- At the top of a column, two wire ropes run over this wheel from a moving slide to its counterweight.
- Ropes: 4 mm, side by side, 18 mm between centres. The falling and rising runs hang 164 mm apart.
- Bearings: two, 20 x 42 x 12 mm, on a fixed 20 mm axle. The supports press on their inner rings and stand 28 mm apart.
- The wheel passes through an opening 32 mm wide and 184 mm high in a steel plate.
- Load on the axle: 2.1 kN at rest and 3.9 kN at peak acceleration. Rope speed is 500 mm/s, with constant reversing.
- 40 needed each year, for indoor use.

The runs hang 164 mm apart, so the ropes' centre line must lie on a 164 mm circle. That is 41 times the rope's diameter, a gentle bend for a rope that reverses all day.

I turn the wheel from a sawn 6061-T6 blank in two chuckings. It is 170 mm across and 28 mm wide, which leaves 2 mm each side and at least 7 mm above and below in the opening. The two grooves are 5 mm wide with round bottoms at 160 mm diameter. A 4 mm rope lies in them without being pinched, and its top stays 1 mm below the rim.

Each side has a bearing seat of 41.98 mm, 12 mm deep, for a light press. A 4 mm rib between them holds the outer rings apart. I leave the web solid: the wheel weighs only about 1.5 kg, and lightening holes would add a milling step for little gain.

CAD program (FreeCAD, mm):

```python
"""Sheave."""

import FreeCAD as App
import Part
from FreeCAD import Vector

PRESS = 0.02
BEARING_6004 = {"d": 42, "w": 12}
SHEAVE_R = 82
SHEAVE_W = 28
ROPE_D = 4
ROPE_X = 9


def turned(*profile):
    """A body of revolution about z, from (diameter, z) corners."""
    points = [Vector(d / 2, 0, z) for d, z in profile]
    face = Part.Face(Part.makePolygon(points + points[:1]))
    return face.revolve(Vector(0, 0, 0), Vector(0, 0, 1), 360)


def rope_groove(z):
    """The round-bottomed ring to cut for a rope at height z."""
    r = groove / 2
    bottom = SHEAVE_R - ROPE_D / 2
    end = bottom + 4 * groove
    low, high = Vector(bottom + r, 0, z - r), Vector(bottom + r, 0, z + r)
    arc = Part.Arc(high, Vector(bottom, 0, z), low).toShape()
    sides = Part.makePolygon([low, Vector(end, 0, z - r), Vector(end, 0, z + r), high])
    face = Part.Face(Part.Wire([arc] + sides.Edges))
    return face.revolve(Vector(0, 0, 0), Vector(0, 0, 1), 360)


seat, half, rib = BEARING_6004["d"] - PRESS, SHEAVE_W / 2, SHEAVE_W / 2 - BEARING_6004["w"]
outside, groove = 2 * SHEAVE_R + 6, ROPE_D + 1
sheave = turned(
    (seat + 1, -half), (outside - 1, -half), (outside, 0.5 - half),
    (outside, half - 0.5), (outside - 1, half), (seat + 1, half),
    (seat, half - 0.5), (seat, rib), (seat - 4, rib),
    (seat - 4, -rib), (seat, -rib), (seat, 0.5 - half),
)
for z in (-ROPE_X, ROPE_X):
    sheave = sheave.cut(rope_groove(z))

result = sheave
Part.show(result)
```
